Sliding up to 8.5 mm, this part opens and shuts a flat-face hydraulic valve at 250 bar, and must not burst at 1,000. With the valve shut and depths taken from the coupling face, it ends flush and closes on a stem head whose cone narrows from 11.5 mm at 0.3 mm depth to 10.46 mm at 1.55 mm, with a seal below it that needs a 10.5 mm bore. Outside, the mating half seals on 13 mm, and so does a ring in a guide of 13.02 mm bore, between 34.9 and 38 mm deep. A pusher with a 16.8 mm pocket must pick it up after 6.5 mm of its own travel, from a start 1.5 mm deep, and a spring of 13.4 mm bore lifts it from below. Dirt and water reach its front. The yearly number is 10,000.

Seals run on this tube inside and out, so it is turned from 420 stainless, hardened to 50 HRC, and ground on the outside, in the bore and on the seat. Stainless needs no plating on those faces.

Outside it is 12.96 mm, and the bore is 10.5 mm. That wall of 1.23 mm has about 120 MPa of hoop stress at 250 bar and 480 at 1,000.

The seat opens from 10.5 to 11.75 mm over the first 1.5 mm, at the same slope as the stem's cone.

A collar of 16.4 mm, from 8 to 9.5 mm deep, meets the pusher after its 6.5 mm and gives the spring its seat. The tube is 40.5 mm long, so it reaches 2.5 mm past the guide's seal when shut. Its rear end tapers by 1 mm in diameter to enter that seal without cutting it.

The part in FreeCAD (millimetres):

```python
"""Valve sleeve."""

import FreeCAD as App
import Part
from FreeCAD import Vector

SLEEVE_D = 13
SLEEVE_BORE = 10.5
SLIDE_PLAY = 0.04
COLLAR_D, COLLAR_Z, SLEEVE_END = 16.4, (-8, -9.5), -40.5
STEM_HEAD_D = 11.5
STEM_CONE = (-0.3, -1.5)


def chamfered(d, z, c, inward):
    """Two points of a turned outline, from an end face onto diameter d. c is negative in a bore."""
    return [(d - 2 * c, z), (d, z + inward * abs(c))]


def turned(outside, inside=()):
    """A solid of revolution about Z, from (diameter, z) points that both run the same way."""
    inside = inside or [(0, outside[0][1]), (0, outside[-1][1])]
    points = [Vector(d / 2, 0, z) for d, z in [*outside, *inside[::-1]]]
    profile = Part.Face(Part.makePolygon(points + points[:1]))
    return profile.revolve(Vector(0, 0, 0), Vector(0, 0, 1), 360)


def sleeve_ends(stock=0.0):
    """The outside from each end up to the collar, and the bore from the seat down; stock is left on diameters for grinding."""
    d = SLEEVE_D - SLIDE_PLAY + stock
    return ([*chamfered(d, 0, 0.2, -1), (d, COLLAR_Z[0]), (COLLAR_D, COLLAR_Z[0])],
            [(d - 1, SLEEVE_END), (d, SLEEVE_END + 1), (d, COLLAR_Z[1]), (COLLAR_D, COLLAR_Z[1])],
            [(STEM_HEAD_D + 0.25 - stock, 0), (SLEEVE_BORE - stock, STEM_CONE[1]), (SLEEVE_BORE - stock, SLEEVE_END)])


front, back, bore = sleeve_ends()

result = turned(front + back[::-1], bore)
Part.show(result)
```
